Anyone must see whether a garage battery's breaker, in a pocket in the cabinet's side, is on, and open its cover by hand to switch it.

- Datum: breaker's centre on the pocket's floor; x forward, y up, z out.
- The toggle reaches z = 21.
- Sealing foam: a ring 67 x 87 mm outside, 57.6 x 77.6 mm inside, 2.4 mm thick, top at z = 6.6. Press it to z = 5.7.
- A collar inside the ring, 56 x 76 mm, rises to z = 8.2.
- Hinge: 3 mm pin along y at x = 41, z = 12, between lugs whose inner faces are at y = ±19.4.
- Catch: a sprung barb 16 mm wide, underside at z = 20, from x = -48 to -46.5.
- Pocket: 28 mm deep, front wall at x = 57.5. The cover opens past 90°; shut, it stays inside.
- IP65, 10,000 a year.

The breaker's position has to show through, so the flap is moulded in clear PC V0, which also stands knocks and resists fire.

It is a shell of 64 x 84 mm with 2 mm walls. Its top at z = 26 leaves 3 mm over the toggle and stays 2 mm below the cabinet's skin. The rim lands within the foam ring and presses it from 2.4 to 1.5 mm, or 38%. Inside, it clears the collar by 2 mm.

A nose 20 mm wide reaches 1.1 mm under the barb. It is hollow with 2 mm walls, because a solid block would sink and cloud as it cools.

Two arms, 2.2 mm thick, run to the pin, at least 0.3 mm from the lugs. Their 3.2 mm eyes turn freely on the 3 mm pin. The pin stands 9 mm outside the shell, so the flap swings 98° before it rests on the pocket's edge.

CAD program (OpenSCAD, mm):

```openscad
// Breaker flap.

$fn = 96;

DRAFT = 1;
FLAP_W = 64;
FLAP_H = 84;
FLAP_R = 6;
FLAP_WALL = 2;
FLAP_RIM = 5.7;
FLAP_TOP = 26;
FLAP_NOSE_W = 20;
KNUCKLE_T = 2.2;
KNUCKLE_REACH = 4.5;
KNUCKLE_Y = 18;  // the flap's arm
HINGE_X = 41;
HINGE_Z = 12;
HINGE_PIN = 3;
HINGE_R = 4;
FLAP_EYE = HINGE_PIN + 0.2;
CATCH_X = -48;
CATCH_Z = 20;

drilled = true;

rise = FLAP_TOP - FLAP_RIM;
slope = tan(DRAFT);
inner_r = FLAP_WALL / 4;  // inside corners
eps = 0.1;

function arc(c, r, from, to, steps = 24) =
    [for (i = [0:steps]) let (a = from + (to - from) * i / steps) c + r * [cos(a), sin(a)]];

// Drafted block with rounded corners and a rounded top edge; it starts `below` under the rim.
module tub(w, h, r, height, top_r, below = 0) {
    profile = concat(
        [[0, -below], [r + below * slope, -below]],
        arc([r - (height - top_r) * slope - top_r / cos(DRAFT), height - top_r], top_r, DRAFT, 90),
        [[0, height]]
    );
    translate([0, 0, FLAP_RIM])
        hull()
            for (x = [-1, 1], y = [-1, 1])
                translate([x * (w / 2 - r), y * (h / 2 - r), 0])
                    rotate_extrude()
                        polygon(profile);
}

// Bar along x whose sides are drafted.
module drafted_bar(length, w, height) {
    linear_extrude(height, scale = [1, 1 - 2 * height * slope / w])
        translate([0, -w / 2])
            square([length, w]);
}

// Fillets where a drafted arm of width w leaves the flap's +x wall.
module root(w, top) {
    wall = FLAP_W / 2;
    centre = [wall - (top + inner_r - FLAP_RIM) * slope + inner_r / cos(DRAFT), top + inner_r];
    intersection() {
        rotate([90, 0, 0])
            linear_extrude(w + 4 * inner_r, center = true)
                polygon(concat(
                    [[wall - 1, FLAP_RIM], [wall + 1, FLAP_RIM], [wall + 1, top]],
                    arc(centre, inner_r, 270, 180 + DRAFT),
                    [[wall - 1, top + inner_r]]
                ));
        for (side = [0, 1])
            mirror([0, side, 0])
                translate([0, 0, FLAP_RIM])
                    multmatrix([[1, 0, -slope, 0], [0, 1, -slope, 0], [0, 0, 1, 0], [0, 0, 0, 1]])
                        linear_extrude(top - FLAP_RIM + 1)
                            polygon(concat(
                                [[wall - 1, -w / 4], [wall + inner_r, -w / 4]],
                                arc([wall + inner_r, w / 2 + inner_r], inner_r, 270, 180),
                                [[wall - 1, w / 2 + inner_r]]
                            ));
    }
}

// nose under the catch
module nose() {
    height = CATCH_Z - FLAP_RIM;
    translate([0, 0, FLAP_RIM])
        hull() {
            for (y = [-1, 1])
                translate([CATCH_X + 0.15 + FLAP_WALL, y * (FLAP_NOSE_W / 2 - FLAP_WALL), 0])
                    cylinder(h = height, r1 = FLAP_WALL, r2 = FLAP_WALL - height * slope);
            translate([-FLAP_W / 2, 0, 0])
                drafted_bar(1, FLAP_NOSE_W, height);
        }
    mirror([1, 0, 0])
        root(FLAP_NOSE_W, CATCH_Z);
}

module nose_pocket() {
    x0 = CATCH_X + 0.15 + FLAP_WALL;
    x1 = -FLAP_W / 2;
    y1 = FLAP_NOSE_W / 2 - FLAP_WALL;
    hull()
        for (z = [FLAP_RIM - 1, CATCH_Z - FLAP_WALL - inner_r]) {
            inset = (z - FLAP_RIM) * slope + inner_r / cos(DRAFT);
            for (x = [x0 + inset, x1 - inset], y = [inset - y1, y1 - inset])
                translate([x, y, z])
                    sphere(inner_r);
        }
}

module hinge_arm() {
    top = HINGE_Z + KNUCKLE_REACH;
    height = top - FLAP_RIM;
    tip = HINGE_X + KNUCKLE_REACH;
    intersection() {
        rotate([90, 0, 0])
            linear_extrude(2 * KNUCKLE_T, center = true)
                offset(r = HINGE_R)
                    offset(delta = -HINGE_R)
                        polygon([
                            [FLAP_W / 2 - 12, FLAP_RIM],
                            [tip, FLAP_RIM],
                            [tip - height * slope, top],
                            [FLAP_W / 2 - 12, top]
                        ]);
        translate([FLAP_W / 2 - 1, 0, FLAP_RIM])
            drafted_bar(tip - FLAP_W / 2 + 2, KNUCKLE_T, height);
    }
    root(KNUCKLE_T, top);
}

difference() {
    union() {
        tub(FLAP_W, FLAP_H, FLAP_R, rise, 3);
        nose();
        // hinge arms
        for (y = [-KNUCKLE_Y, KNUCKLE_Y])
            translate([0, y, 0])
                hinge_arm();
    }
    nose_pocket();
    // hollow
    tub(FLAP_W - 2 * FLAP_WALL, FLAP_H - 2 * FLAP_WALL, FLAP_R - FLAP_WALL, rise - FLAP_WALL, 1, eps);
    if (drilled)
        translate([HINGE_X, 0, HINGE_Z])
            rotate([90, 0, 0])
                cylinder(h = FLAP_H, d = FLAP_EYE, center = true);
}
```
